Clients watch their dye being shaken through the top of the machine. The cover must be clear, keep hands and splashes in their places, and come off for service.

Datum: the machine's axis, at the underside of the cover's edge.

- Inside: the mechanism's cap reaches 114 mm up at 82 mm behind the axis, and needs a few millimetres of air.
- Edge: lies on a soft seal, 314 mm outside, under a steel band of 298.6 mm bore.
- The band is drawn down on ten 6 mm spacers, evenly spaced on a 306 mm circle. They leave 4 mm for edge and seal together.
- Temperature may vary by 30 °C; the cover must not crack at its fixings.
- Top at most 200 mm above the datum.
- 40 a year, with little money for tools.

A half sphere clears the cap and has no seam or corner to spoil the view. I form it hot from acrylic sheet over one simple tool. It is 297 mm across and passes the band's bore. It stands 146 mm high and clears the cap by about 4 mm.

Edge and wall are 2.6 mm, which leaves 1.4 mm for the seal. A half sphere has twice the area of its opening, so a 4 mm sheet clamped hard at the edge would average only 2 mm. The blank has to feed in, or start thicker, and the first dome must be measured. The edge itself doesn't thin in forming: at 4 mm or more it would fill the whole gap under the band and leave the seal no room. It must be milled down to 2.6 mm after forming.

No screw touches the acrylic. Ten open notches, 10 mm wide, are routed round the spacers. Over 30 °C the edge moves about 153 × 0.00007 × 30 = 0.3 mm, and the notches leave 0.7 mm inward.

The model, in build123d:

```python
"""Dome."""

from build123d import *

RIM_R = 157
BAND_BORE_R = 149.3
RIM_SCREWS = range(0, 360, 36)
DOME_R, DOME_H = 148.5, 146
DOME_T = 2.6
DOME_NOTCH = 10
CUT = Mode.SUBTRACT


def dome_notches(height):
    """Open notches round the spacers, in which the acrylic can swell and shrink."""
    with BuildSketch() as notches:
        with Locations(*[Rot(0, 0, a) * Pos(0, -BAND_BORE_R - DOME_NOTCH) for a in RIM_SCREWS]):
            SlotOverall(2 * DOME_NOTCH, DOME_NOTCH, rotation=90)
    extrude(notches.sketch, height, mode=CUT)


with BuildPart() as dome:
    with BuildSketch(Plane.XZ):
        Rectangle(RIM_R, DOME_T, align=Align.MIN)
        with Locations((0, DOME_H - DOME_R)):
            Circle(DOME_R)
            Circle(DOME_R - DOME_T, mode=CUT)
        Rectangle(RIM_R, RIM_R, align=Align.MIN, mode=Mode.INTERSECT)
    revolve(axis=Axis.Z)
    dome_notches(DOME_T)

result = dome.part
```
